A servo is clamped between a cross plate in front and a bracket behind. Its ears would stand off the plate, so something has to fill that space and let four long screws clamp the whole stack.

Datum: servo output axis, on the plate's rear face; z up.
- Space from plate to ears: 5.1 mm.
- Servo case: 40.4 x 20, upright, z -30.3 to 10.1, passing through.
- Screws: 3.5 mm, at x ±5, z 14.65 and -34.85.
- Bracket behind: 20 mm wide, z -41 to 18.5.
- Beside it, on each side: a guide rail on the plate's rear face, from x ±13.5 outward at z -17 to -10, and a cap from x ±10.5 outward at z 15.5 to 18.5, which reaches down to z 7.5 from x ±14.5 outward.
- A strap lies on top at z 18.5; its 2.2 mm tapping screw comes down at x 0, 3 mm behind the plate.
- Peak servo torque: 1.2 N m.

It goes on from the front, over the case. One a year.

Without a solid spacer the screws would bend the plate back and leave the ears loose. So this is a closed frame 5.1 mm thick that surrounds the case and bears on the ears above and below it.

It is PA12, powder-printed: one copy, with a cross hole in its edge that a flat cut sheet wouldn't have.

- The window has 0.25 mm of play round the case, and a 0.3 mm chamfer on the rear edge, which meets the case first.
- The bracket's 20 mm width would leave no wall beside a 20 mm servo, so the frame widens to 25 there and keeps 2.25 mm. That passes each guide rail by 1 mm; between the tops of the caps the frame is back to 20, 0.5 mm clear of each.
- Four 3.9 mm holes pass the screws. The peak torque puts 1.2 / (4 × 0.025) = 12 N across each, which the clamped stack takes.
- A 1.7 mm pilot, 7 mm deep from the top edge, takes the strap's screw and ends 1.1 mm above the window.

The part in build123d (millimetres):

```python
"""Servo frame. It fits round the spread servo's case, between the ears and the cross plate; four screws clamp them all to the bracket.

The origin is on the servo's output axis, 48 mm in front of the plate's rear face; y points to the rear, z up.
"""

from build123d import *

PILOT = {2.2: 1.7, 2.9: 2.3, 3.5: 2.8}  # for tapping screws in plastic
CLEAR = {2: 2.4, 2.2: 2.5, 2.9: 3.2, 3: 3.4, 3.5: 3.9, 4: 4.5, 5: 5.5}
LEAD_IN = 0.3
STANDARD = dict(length=40.4, width=20, ears=54.5, ear_t=2.5, pitch=49.5, across=10, hole=4.4, up=10, down=16, axis=10.1, boss=13, boss_h=1.6, spline=5.9, teeth=25, spline_h=3.8, screw=3)
SERVO_PLAY = 0.25  # round a case in its window
HORN_WEB = 1.2  # between the spline's end and the horn's face
CROSS_Y = 44
CROSS_T = 4
CROSS_Z = (-20, 15.5)
CROSS_BACK = CROSS_Y + CROSS_T
CRANK_Y = 36
CRANK_T = 3
CAP_TOP = 18.5
STRAP_Y = 51
BRACKET_HALF = 10
BRACKET_BOTTOM = -41
SERVO_FRAME_HALF = 12.5
CUT = Mode.SUBTRACT


def plane(axis, level):
    """A sketch plane across an axis. Its coordinates are (y, z) for X, (x, z) for Y and (x, y) for Z."""
    return {"X": Plane.YZ.offset(level), "Y": Plane.XZ.offset(-level), "Z": Plane.XY.offset(level)}[axis]


def push(axis, sketch, span, mode=Mode.ADD):
    """Extrudes a flat sketch along an axis, from one level to another."""
    way = {"X": (1, 0, 0), "Y": (0, 1, 0), "Z": (0, 0, 1)}[axis]
    extrude(plane(axis, min(span)) * sketch, amount=max(span) - min(span), dir=way, mode=mode)


def outline(points, radius=0):
    with BuildSketch(mode=Mode.PRIVATE) as flat:
        with BuildLine():
            Polyline(*points, close=True)
        make_face()
        if radius:
            fillet(flat.vertices(), radius)
    return flat.sketch


def discs(centres, d):
    with BuildSketch(mode=Mode.PRIVATE) as flat:
        with Locations(*centres):
            Circle(d / 2)
    return flat.sketch


def prism(axis, points, span, mode=Mode.ADD):
    push(axis, outline(points), span, mode)


def rods(axis, centres, d, span, mode=Mode.ADD):
    push(axis, discs(centres, d), span, mode)


def holes(axis, centres, d, span):
    rods(axis, centres, d, span, CUT)


def both(half):
    return -half, half


def symmetric(half):
    """An outline from its +x half."""
    return half + [(-x, v) for x, v in reversed(half) if x]


def case_span(servo, play=SERVO_PLAY):
    """The case's ends along its length, from the output's axis."""
    return servo["axis"] - servo["length"] - play, servo["axis"] + play


def ear_holes(servo):
    """(along, across) of each ear hole, from the output's axis."""
    middle = servo["axis"] - servo["length"] / 2
    return [(middle + a, b) for a in both(servo["pitch"] / 2) for b in sorted(set(both(servo["across"] / 2)))]


def spline_top(servo):
    return servo["up"] + servo["boss_h"] + servo["spline_h"]


def lead_in(axis, mouth, face, inward):
    """Chamfers the mouth of a bore or pocket; `mouth` gives its outline with so much more all round."""
    loft([plane(axis, face) * mouth(LEAD_IN), plane(axis, face + inward * LEAD_IN) * mouth(0)], mode=CUT)


def window(u, v):
    return lambda more: outline([(min(u) - more, min(v) - more), (max(u) + more, min(v) - more), (max(u) + more, max(v) + more), (min(u) - more, max(v) + more)])


SPREAD_SEAT = CRANK_Y + CRANK_T + HORN_WEB + spline_top(STANDARD)
SPREAD_EARS = [(b, a) for a, b in ear_holes(STANDARD)]

span, case = (CROSS_BACK, SPREAD_SEAT - STANDARD["ear_t"]), window(both(STANDARD["width"] / 2 + SERVO_PLAY), case_span(STANDARD))
with BuildPart() as frame:
    prism("Y", symmetric([(BRACKET_HALF, BRACKET_BOTTOM), (SERVO_FRAME_HALF, -33), (SERVO_FRAME_HALF, 11), (BRACKET_HALF, CROSS_Z[1]), (BRACKET_HALF, CAP_TOP)]), span)
    push("Y", case(0), span, CUT)
    lead_in("Y", case, span[1], -1)
    holes("Y", SPREAD_EARS, CLEAR[3.5], span)
    holes("Z", [(0, STRAP_Y)], PILOT[2.2], (CAP_TOP - 7, CAP_TOP))

result = frame.part
```
